In a robot's swivelling head, a short shaft takes the drive from a mitre gear to the last reducer.

- Datum: the mitre gears' common apex, with distances along the shaft.
- The gear has 20 teeth of module 1, 4.5 mm wide, and its body lies from 7.4 to 22 mm. Its 6 mm bore has a flat 2.5 mm from the centre.
- A 6 mm spacer follows, then two 8 × 22 × 7 mm ball bearings side by side, from 28 to 42 mm. They alone must locate the shaft. Their inner rings are 12.3 mm across at the face, and a circlip beyond them leaves an 18 mm opening.
- The reducer's input hub lies from 60 to 77 mm, with an 8 mm bore and a way for a 2 × 2 × 10 mm key. It has its own position and must not be pushed.
- Torque: 0.9 Nm at peak, reversing, at about 5,000 rpm, in grease.
- 1,500 a year.

The order of neighbours gives the shaft its steps. It is turned from C45 bar, 68 mm long, with diameters of 6, 8, 11.5 and 8 mm.

The 6 mm end carries the gear and has a flat 0.5 mm deep. A keyseat there would take much more of the section. Torsion is 16 × 900 / (π × 6³) = 21 MPa in the full round. The middle of the teeth lies 8.4 mm from the shaft's axis and 8.4 mm from the apex, so they push sideways with 900 / 8.4 = 107 N, 13.6 mm ahead of the step at 22 mm. Bending there is 32 × 107 × 13.6 / (π × 6³) = 69 MPa, and both together make √(69² + 3 × 21²) = 78 MPa. Two and a half times that, for the flat and the sharp step, is 195 MPa. C45 bears about 250 MPa in reversed bending, so the small end is strong enough. Retaining compound takes up the play on the flat, which would otherwise knock at each reversal.

The collar from 42 to 59 mm stops the bearings. At 11.5 mm it bears only on the 12.3 mm inner ring and passes through the circlip. It ends 1 mm short of the reducer's hub, so the shaft cannot push on it. The bearings' seat is 7.98 mm thick, a sliding fit, so retaining compound must hold their inner rings on it. Loose rings would creep round and wear the seat, and the collar alone does not keep the shaft from shifting toward the reducer.

The last 17 mm are 7.98 mm thick, a sliding fit in the hub, with a keyseat centred at 68 mm. The shaft stops 1 mm inside the hub's far end.

The model, in OpenSCAD:

```openscad
// Bevel shaft.

$fn = 96;

eps = 0.01;

lead_in = 0.5;
pilot_play = 0.04;
slip = 0.02;

// DIN 6885 A, with the depth of its seat in the shaft
key_width = 2;
key_length = 10;
key_seat = 1.2;

end_room = 1;  // from the collar to the reducer's hub
flat_depth = 0.5;
rod_d = 8;
bevel_back = 22;
bevel_bore = 6;
bevel_bearings = [28, 42];
a6_generator_at = 60;  // from the gears' apex to the reducer's hub

bevel_nose = 8;
collar_d = 11.5;
shaft_end = 76;
a6_input_key_at = 68;

// The shaft's body, chamfered at both ends.
module spindle() {
    pilot_r = (bevel_bore - pilot_play) / 2;
    rod_r = (rod_d - slip) / 2;
    collar_end = a6_generator_at - end_room;

    rotate_extrude()
        polygon([
            [0, bevel_nose],
            [pilot_r - lead_in, bevel_nose],
            [pilot_r, bevel_nose + lead_in],
            [pilot_r, bevel_back],
            [rod_r, bevel_back],
            [rod_r, bevel_bearings[1]],
            [collar_d / 2, bevel_bearings[1]],
            [collar_d / 2, collar_end],
            [rod_r, collar_end],
            [rod_r, shaft_end - lead_in],
            [rod_r - lead_in, shaft_end],
            [0, shaft_end]
        ]);
}

// The driving flat on a shaft.
module flat(d, z0, z1) {
    translate([d / 2 - flat_depth, -d, z0 - eps])
        cube([d, 2 * d, z1 - z0 + eps]);
}

module keyseat(d, middle) {
    translate([d / 2 - key_seat, 0, middle])
        rotate([90, 0, 90])
            linear_extrude(height = d)
                hull()
                    for (way = [-1, 1])
                        translate([0, way * (key_length - key_width) / 2])
                            circle(d = key_width);
}

difference() {
    spindle();
    flat(bevel_bore, bevel_nose, bevel_back);
    keyseat(rod_d, a6_input_key_at);
}
```
